- Ties the two uprights of a stacker's mast together near the top, and carries the shelf from which the lifting screw hangs.
- Datum: the shelf's underside, the truck's centreline and the uprights' front faces. The uprights measure 370 over both.
- Load: 16.4 kN down, 58 behind the front faces.
- The shelf is held by four M12 at x ±35 and ±85 and located by two 6 mm dowels at ±60, all 12.5 ahead of the front faces. Its two gussets, at ±51, press on the tie's back down to 137.
- On the front: scanner brackets, M6 at x ±72, 54 and 122 down; a spare M4 at x 100, 72 down and 10 deep, closed by a screw.
- From behind: cable chain, M6 at x -90 and -74, 177 down.
- M12 x 1 switch at x 40, 150 down.
- Indoors. One per truck, 120 trucks a year.

Everything here fastens to a face or an edge, so a plate does it: S355, 370 x 197 x 25, laser-cut.

The shelf's M12 screws go down into the upper edge, 24 deep. In 25 mm of plate they keep 6.5 mm of steel on each side. The height comes from the lowest fixing: the chain's screws are 177 down, and 20 mm remains below them.

The shelf must sit square, or the screw hangs askew. The plate is therefore cut with stock on its upper edge. Once the mast is welded, that edge is milled and the threads are cut, so that welding can neither tilt the edge nor shift the threads.

The dowel holes are reamed through shelf and tie together, with the gussets pressed against the back. In the tie they are 14 deep and 0.03 under size. The shelf's are then opened to 6.03, so the pins stay in the tie.

The part in FreeCAD (millimetres):

```python
"""Top tie.

The origin is on the centreline, at the lower edge of the plate's front face. The brief's datum lies at y 25 (the uprights' front faces) and z 197 (the shelf's underside).
"""

import FreeCAD as App
import Part
from FreeCAD import Vector

SIDES = (-1, 1)
PRESS = 0.03  # a seat that grips a pin or a bearing is so much under it
DOWEL_D, DOWEL_L = 6, 24  # ISO 2338
DOWEL_GRIP = DOWEL_D - PRESS


def pair(x, *rest):
    """A place and its mirror image across the first coordinate."""
    return [(s * x, *rest) for s in SIDES]


MAST_Y = 465
MAST_W = 370
CHANNEL_W = 120
MAST_FRONT = MAST_Y - CHANNEL_W / 2
TIE_Z, TIE_TOP, TIE_T = 1770, 1967, 25
TIE_FRONT = MAST_FRONT - TIE_T
CHEEK_X = 72
CHEEK_ZS = (1845, 1913)
TIE_SCREW = (100, 1895)  # it closes a spare tapped hole beside the scanner
CHAIN_X = -82
CHAIN_TOP = 1790
CHAIN_END_SCREWS = pair(8, 0)
STROKE = 1515
NUT_Z = 290
SHELF_BOLTS = pair(35, TIE_FRONT + TIE_T / 2) + pair(85, TIE_FRONT + TIE_T / 2)
SHELF_DOWELS = pair(60, TIE_FRONT + TIE_T / 2)
SWITCH_X = 40
SWITCH_ZS = (NUT_Z + 12, NUT_Z + STROKE + 12)


def rod(axis, d, span, at=((0, 0),)):
    """Cylinders along an axis, each placed by its two other coordinates."""
    k = "XYZ".index(axis)
    direction = (Vector(1, 0, 0), Vector(0, 1, 0), Vector(0, 0, 1))[k]
    return [Part.makeCylinder(d / 2, span[1] - span[0], Vector(*p[:k], span[0], *p[k:]), direction) for p in at]


h = TIE_TOP - TIE_Z
floor, dowels = h - DOWEL_L / 2 - 2, [(x, y - TIE_FRONT) for x, y in SHELF_DOWELS]
plate = Part.makeBox(MAST_W, TIE_T, h, Vector(-MAST_W / 2, 0, 0))
holes = rod("Y", 6, (0, TIE_T), [(x, z - TIE_Z) for z in CHEEK_ZS for x, in pair(CHEEK_X)] + [(CHAIN_X + u, CHAIN_TOP - TIE_Z) for u, _ in CHAIN_END_SCREWS])
holes += rod("Y", 4, (0, 10), [(TIE_SCREW[0], TIE_SCREW[1] - TIE_Z)])
holes += rod("Y", 12, (0, TIE_T), [(SWITCH_X, SWITCH_ZS[1] - TIE_Z)])
holes += rod("Z", 12, (h - 24, h), [(x, y - TIE_FRONT) for x, y in SHELF_BOLTS])
holes += rod("Z", DOWEL_GRIP, (floor, h), dowels)
for x, y in dowels:
    holes.append(Part.makeCone(0, DOWEL_GRIP / 2, 0.3 * DOWEL_D, Vector(x, y, floor - 0.3 * DOWEL_D)))  # the drill's point

result = plate.cut(holes)
Part.show(result)
```
